- Drives a 76 mm wide rubber track on a robot, both ways, 12 N m peak. The track pulls sideways on it with up to 530 N.
- Datum: the track's middle plane, outboard positive.
- Track: pitch 18.5, pitch line 2.25 outside the band's inner face. Drive lugs at ±32.5: 8 x 10 at the root, 4 x 7 at the tip, 5 high. Middle guide lug 24 wide, 10 high. Band and cleats add 9 outside.
- The axis is 51 below the load deck; cleats must stay 5 below it.
- Hub: face at +11, flange 43 across and 8 thick, pilot 23.95 x 3, three M4 on a 35 circle. Each screw has a steel sleeve, 6.95 x 10.
- Retaining disc, 48.5 across, seats at +21.
- A fixed 36 mm bearing barrel reaches in to -10.
- Mud, grit. 300 a year.

Thirteen teeth give a radius of 13 × 18.5 / 2π - 2.25 = 36 mm. The cleats then pass 6 mm below the deck. Fourteen would leave only 3.

I turn the body from acetal, which doesn't rust and slides well on rubber, and mill the teeth and sleeve holes. Each edge has a toothed rim 11 mm wide. The gaps are 6.7 mm deep with 22° flanks to match the lugs. A 26 mm groove, down to 50 mm diameter, lets the guide lugs pass with 1 mm each side.

From inboard, a 43.5 mm pocket takes the bearing barrel and the hub flange, so the load sits close to the bearings. That leaves a 3.25 mm wall under the groove. Half the track's load bends it at about 2 MPa, which is low.

The web is 10 mm thick, with a 24 mm bore on the pilot and three 7 mm holes for the sleeves. Each sleeve presses on the plastic with 229 N, about 3.4 MPa. The outboard recess is 49 mm across.

CAD program (CadQuery, mm):

```python
"""Sprocket. Two toothed rims for the drive lugs and a groove for the guide lugs; z = 0 is the track's middle."""

import math
import cadquery as cq

LEAD_IN = 0.5
TRACK_Y = 170
END_WHEEL_D = 72
DISC_GAP = 26
HULL_W = 226
WALL_Y = HULL_W / 2
TEETH = 13
SPROCKET_W, TOOTH_W = 70, 11
GAP_R, GAP_DEPTH, GAP_FLANK = 3.3, 6.7, 22
GROOVE_D = 50  # clears the guide lugs
RECESS_D = 49
CLAMP_DISC_T = 3
CLAMP_DISC_SUNK = 11
HUB_PCD = 35
WEB_T, POCKET_D = 10, 43.5
DRIVE_HOLE_D = 7
SPROCKET_AT = TRACK_Y - WALL_Y
CLAMP_DISC_AT = SPROCKET_AT + SPROCKET_W / 2 - CLAMP_DISC_SUNK - CLAMP_DISC_T
WEB_AT = CLAMP_DISC_AT - WEB_T
HUB_D = 24


def polar(r, angle, about=(0, 0)):
    return about[0] + r * math.cos(math.radians(angle)), about[1] + r * math.sin(math.radians(angle))


HUB_SCREWS = [polar(HUB_PCD / 2, 120 * k) for k in range(3)]


def tooth_gap():
    """The gap for one drive lug, on the x axis: a round floor and straight flanks."""
    centre = (END_WHEEL_D / 2 - GAP_DEPTH + GAP_R, 0)
    root = polar(GAP_R, 90 + GAP_FLANK, centre)
    tip = polar(GAP_DEPTH, GAP_FLANK, root)
    return (
        cq.Workplane("XY")
        .moveTo(*root)
        .threePointArc(polar(GAP_R, 180, centre), (root[0], -root[1]))
        .lineTo(tip[0], -tip[1])
        .lineTo(*tip)
        .close()
        .extrude(TOOTH_W)
    )


r, end, groove = END_WHEEL_D / 2, SPROCKET_W / 2, DISC_GAP / 2
web_in, web_out = WEB_AT - SPROCKET_AT, CLAMP_DISC_AT - SPROCKET_AT
rim = [(GROOVE_D / 2, groove), (r, groove), (r, end - LEAD_IN), (r - LEAD_IN, end)]
inside = [(RECESS_D / 2 + LEAD_IN, end), (RECESS_D / 2, end - LEAD_IN), (RECESS_D / 2, web_out), (HUB_D / 2, web_out),
          (HUB_D / 2, web_in), (POCKET_D / 2, web_in), (POCKET_D / 2, LEAD_IN - end), (POCKET_D / 2 + LEAD_IN, -end)]
sprocket = (
    cq.Workplane("XZ")
    .polyline([(a, -z) for a, z in rim[::-1]] + rim + inside)
    .close()
    .revolve(360, (0, 0, 0), (0, 1, 0))
)

gap = tooth_gap().val()
gaps = cq.Workplane("XY").polarArray(0, 0, 360, TEETH).eachpoint(lambda loc: gap.moved(loc))
for z in (end - TOOTH_W, -end):
    sprocket = sprocket.cut(gaps.translate((0, 0, z)))

drive_holes = (
    cq.Workplane("XY")
    .workplane(offset=web_in)
    .pushPoints(HUB_SCREWS)
    .circle(DRIVE_HOLE_D / 2)
    .extrude(WEB_T)
)

result = sprocket.cut(drive_holes)
```
